Nurses tighten a pole clamp by hand, often with gloves, through this grip on the end of an M8 stainless screw. The screw's end is knurled, 6.2 mm in diameter and 19 mm long, beyond an 8 mm thread; the thread's end is the datum. The grip must pass about 1 N·m to the screw for years without working loose. It also stops the screw's travel by meeting the clamp's flat wall at the datum. Disinfectants and drops on a hard floor are part of its life. Quantity: 30,000 per year.

A pressed or glued joint could work loose, so the grip is moulded straight over the knurl in PA6-GF30. At 1 N·m the plastic round the knurl sees 1,000 / (3.1 x 370) = 0.9 MPa of shear.

The body is 27 mm across and 22 mm long. Eight ribs bring it to about 30 mm and give gloved fingers a hold. A solid knob would sink and take long to cool, so it is hollow from the clamp's side. The outer wall is about 2.2 mm and the end 2.5 mm thick.

A central hub of about 11 mm surrounds the knurl and closes over the screw's end with 3 mm of plastic. Hub and rim both end at the datum, where they meet the clamp. The outside tapers by 5 degrees to leave the mould, and the end is rounded by 4 mm.

CAD program (CadQuery, mm):

```python
"""Knob."""

import math

import cadquery as cq

DRAFT = 1
SPINDLE_END = 19
KNURL_D = 6.2


def peg(start, end, d, taper=DRAFT):
    """A round peg along z, of diameter d at start and narrowing by the taper to end."""
    length = abs(end - start)
    direction = cq.Vector(0, 0, 1 if end > start else -1)
    end_r = d / 2 - length * math.tan(math.radians(taper))
    return cq.Solid.makeCone(d / 2, end_r, length, cq.Vector(0, 0, start), direction)


def make_spindle():
    # a knurled end
    return cq.Workplane("XY").circle(KNURL_D / 2).extrude(SPINDLE_END).faces(">Z").edges().chamfer(0.5)


grips = (
    cq.Workplane("XY")
    .polarArray(12.4, 0, 360, 8)
    .eachpoint(lambda loc: peg(0, 15, 5, 6).moved(loc))
)

knob = (
    cq.Workplane(obj=peg(0, 22, 27, 5))
    .faces(">Z")
    .edges()
    .fillet(4)
    .union(grips)
    .cut(cq.Workplane(obj=peg(0, 19.5, 22.6, 5)))
    .union(cq.Workplane(obj=peg(20, 0, 11.5)))
    .cut(make_spindle())
)

result = knob
```
